- Ballast in the foot of a floor lamp; it keeps the lamp upright when its arm is stretched out.
- Datum: the weight's underside, on the pole's axis.
- A sheet cover drops over it: 248.8 mm inside diameter, inner corner radius 2.4, its top resting on the weight 32.4 mm up.
- An M12 threaded tube comes down the axis and ends 12 mm above the datum. A 24 mm washer, a lock washer and a nut, 9 mm high together, pull up on the weight from below.
- The mains cord enters through the cover's side, 10 mm above the datum, in a grip about 10 mm wide that reaches 5.8 mm inwards from the cover's outside. It runs on to the axis.
- A felt ring, 242 mm outside and 212 inside, is glued underneath.
- Mass 5.5 to 7 kg.
- Dry rooms; hidden in use. 30,000 a year.

The mass has to fit under a low cover, so I use sand-cast iron. A solid disc of this size would weigh about 11 kg, so I hollow it from below. That leaves a 9 mm deck and a rim about 29 mm wide at the bottom, about 6.3 kg in all. The hollow also gives room for the nut and the cord, and the rim is wide enough for the felt ring.

The deck's underside is 23.4 mm up, so the 9 mm stack of washers and nut ends at 14.4, still on the threaded tube. At 245 mm across, the casting clears the cover by 1.9 mm all round, which a raw cast surface needs. The outer wall has 2 degrees of draft and the deck's corners have 4 mm radii. A notch 20 wide and 18 high through the rim lets in the cord and its grip. Only the 12.5 mm centre hole is drilled.

The part in FreeCAD (millimetres):

```python
"""Weight."""

import math

import FreeCAD as App
import Part
from FreeCAD import Vector

BASE_TOP = 35
COVER_T = 0.6
PAD_T = 2
WEIGHT_D, WEIGHT_RIM, WEIGHT_DECK, WEIGHT_DRAFT, WEIGHT_R = 245, 30, 9, 2, 4
NOTCH_W = 20
NOTCH_H = 18
NIPPLE_HOLE = 12.5
WEIGHT_H = BASE_TOP - COVER_T - PAD_T


def weight_casting():
    lean = WEIGHT_H * math.tan(math.radians(WEIGHT_DRAFT))
    outer, inner, ceiling = WEIGHT_D / 2, WEIGHT_D / 2 - WEIGHT_RIM, WEIGHT_H - WEIGHT_DECK
    weight = Part.makeCone(outer - lean, outer, WEIGHT_H).cut(Part.makeCone(inner, inner - lean, ceiling))
    rims = [e for e in weight.Edges if isinstance(e.Curve, Part.Circle) and e.Curve.Center.z > ceiling / 2]
    weight = weight.makeFillet(WEIGHT_R, rims)

    notch_top = NOTCH_W / 2 - NOTCH_H * math.tan(math.radians(2 * WEIGHT_DRAFT))
    profile = Part.makePolygon([
        Vector(0, -NOTCH_W / 2, 0),
        Vector(0, NOTCH_W / 2, 0),
        Vector(0, notch_top, NOTCH_H),
        Vector(0, -notch_top, NOTCH_H),
        Vector(0, -NOTCH_W / 2, 0),
    ])
    notch = Part.Face(profile).extrude(Vector(WEIGHT_D, 0, 0))
    corners = [e for e in notch.Edges if e.BoundBox.XLength > WEIGHT_D / 2 and e.CenterOfMass.z > NOTCH_H / 2]
    notch = notch.makeFillet(WEIGHT_R, corners)
    return weight.cut(notch)


result = weight_casting().cut(Part.makeCylinder(NIPPLE_HOLE / 2, WEIGHT_H))
Part.show(result)
```
